- The piece backs a robot's rear bumper and carries a switch stand.
- Datum: ground under the drive axle; y rearward.
- Two tray tabs hold it: tops at z = 126, M5 nuts at (±119, 203) and (±119, 227).
- A welded castor deck ends at y = 288.5, at z = 97 to 101, 152 mm wide. It can take the bumper's push; its position varies with welding.
- Bumper: lips slide at z = 128.5; the skin's inside is at y = 311 on the centreline at z = 112. A cushion fills the space. Bump: 850 N forward.
- Castor wheels sweep a 60 mm radius about (±84, 254), up to z = 75.
- M4 fixings on top: battery cover (±60, 207), switch stand (±62, 231).
- Charging leads rise through the middle, between y = 220 and 260.
- Quantity: 600 a year, for indoor use.

The 850 N bump should not hang on four small screws. So the rear flange turns down in front of the bumper with its inner face at y = 288.5, where it bears on the castor deck. The M5 screws pass through 6.6 mm holes, and the support is pushed against that deck before they are tightened. This takes up the welding error.

Material is 2.5 mm S355, laser-cut, folded and powder-coated. The sheet fills the step from the tabs at z = 126 to the bumper's lips at 128.5.

Three flanges, at the rear and along both flanks, stiffen the deck and back the cushion. They end at z = 78, so the castor wheels swing 3 mm below them. The rear flange's outer face at y = 291 leaves about 20 mm for the cushion at z = 112.

A 68 x 44 mm window with rounded corners passes the charging leads to the switch above. Four pressed-in M4 nuts take the cover and the switch stand, so all screws turn from above.

The model, in FreeCAD:

```python
"""Rear support. Its M5 screws have play, so that it is set against the castor deck's tongue."""

from math import atan2, degrees, sqrt

import FreeCAD as App
import Part
from FreeCAD import Vector

CLEAR = {3: 3.4, 4: 4.5, 5: 5.5, 6: 6.6, 8: 8.4, 10: 10.5}  # clearance holes
CLINCH = {3: (4.2, 6.3, 1.5), 4: (5.4, 7.9, 2), 5: (6.4, 8.7, 2)}  # self-clinching nuts: shank, body, height


def both(*points):
    """The points, each with its mirror image across the middle."""
    return [(s * p[0], *p[1:]) for p in points for s in (-1, 1)]


def mirrored(half):
    """A whole outline from its right half."""
    return [*half, *[(-x, y) for x, y in reversed(half)]]


REAR_SEAM_Z = 131
SWITCH_Y = 231
SUPPORT_T = 2.5
LIP_T = 2.5
REAR_DECK = ((84, 286), (118, 266), (148, 194))
REAR_FLANGE_Z = 78
REAR_DECK_SCREWS = both((119, 203), (119, 227))
COVER_SCREWS = both((60, -62), (60, 207))
SWITCH_STAND = (50, 30)
STAND_FOOT = 20
STAND_T = 2
REAR_DECK_Z = REAR_SEAM_Z - LIP_T


def prism(points, z0, z1):
    outline = Part.makePolygon([Vector(x, y, z0) for x, y in [*points, points[0]]])
    return Part.Face(outline).extrude(Vector(0, 0, z1 - z0))


def folded(top, low, t, r):
    """The section in x and z of a sheet of thickness t that is turned down from x = 0, bent to the inside radius r."""
    z = top - t - r  # centre of the bend
    k = sqrt(0.5)
    inner = Part.Arc(Vector(0, 0, z + r), Vector(r * k, 0, z + r * k), Vector(r, 0, z))
    outer = Part.Arc(Vector(r + t, 0, z), Vector((r + t) * k, 0, z + (r + t) * k), Vector(0, 0, top))
    return Part.Face(Part.Wire([
        inner.toShape(),
        Part.makeLine(Vector(r, 0, z), Vector(r, 0, low)),
        Part.makeLine(Vector(r, 0, low), Vector(r + t, 0, low)),
        Part.makeLine(Vector(r + t, 0, low), Vector(r + t, 0, z)),
        outer.toShape(),
        Part.makeLine(Vector(0, 0, top), Vector(0, 0, z + r)),
    ]))


def holes(points, d, z, depth=12.0):
    """Upright holes through a sheet that lies at z."""
    return [Part.makeCylinder(d / 2, depth, Vector(x, y, z - depth / 2)) for x, y in points]


def bumper_support(half, edges, top, low):
    """A deck with a flange turned down along some of its edges, which are given anticlockwise."""
    t = SUPPORT_T
    deck = prism(mirrored(half), top - t, top)
    flanges = []
    for a, b in edges:
        run = Vector(*b, 0) - Vector(*a, 0)
        flange = folded(top, low, t, t).extrude(Vector(0, run.Length, 0))
        turn = App.Rotation(Vector(0, 0, 1), degrees(atan2(run.y, run.x)) - 90)
        flange.Placement = App.Placement(Vector(*a, 0), turn)
        flanges.append(flange)
    return deck.multiFuse(flanges).removeSplitter()


def flange_edges(deck):
    """The bend lines across the middle and along both flanks."""
    middle, corner, end = deck
    left = lambda p: (-p[0], p[1])
    return [(left(corner), left(end)), (middle, left(middle)), (end, corner)]


def stand_screws(size, y):
    return both((size[0] + STAND_FOOT / 2 + STAND_T, y))


def rear_nuts():
    return [*COVER_SCREWS[2:], *stand_screws(SWITCH_STAND, SWITCH_Y)]


support = bumper_support(REAR_DECK, flange_edges(REAR_DECK), REAR_DECK_Z, REAR_FLANGE_Z)

# the charging leads come up here
opening = Part.makeBox(68, 44, 12, Vector(-34, 240 - 22, REAR_DECK_Z - 6))
opening = opening.makeFillet(8, [e for e in opening.Edges if e.BoundBox.ZLength > 1])

support = support.cut([
    *holes(rear_nuts(), CLINCH[4][0], REAR_DECK_Z),
    *holes(REAR_DECK_SCREWS, CLEAR[6], REAR_DECK_Z),
    opening,
])

result = support
Part.show(result)
```
